Heat from the power transistors of a drone's speed controller has to cross from the circuit board to its cast aluminium housing. The housing has a flat pedestal of 38.4 × 33.4 mm facing the board, and with the board screwed down the gap between them is 1.6 mm. The board runs at 52 V and passes 1.7 kW in hover, of which perhaps 2% is lost as heat. Solder joints make its surface uneven. We fit 240,000 a year, by hand.

The gap varies with the casting and the solder, so a hard spacer would touch at a few points only. A soft, filled silicone sheet fills it, and also insulates the 52 V from the housing.

I take a 2 mm sheet. In the 1.6 mm gap it's squeezed by a fifth, enough to wet both faces without bending the board. At 38 × 33 mm it covers the pedestal and doesn't hang over its edge. The corners have a 2 mm radius, so they don't lift while the pad is being stuck down.

With a filler good for 3 W/m K, the resistance is 0.0016 / (3 × 0.00125) = 0.43 K/W. A loss of 33 W then costs about 14 K, which has to be confirmed on a running controller. The pads are cut from sheet with a steel-rule die.

The model, in CadQuery:

```python
"""Thermal pad."""

import cadquery as cq

PAD_SIZE = (38, 33)
PAD_T = 2

result = (
    cq.Workplane("XY")
    .rect(*PAD_SIZE)
    .extrude(PAD_T)
    .edges("|Z")
    .fillet(2)
)
```
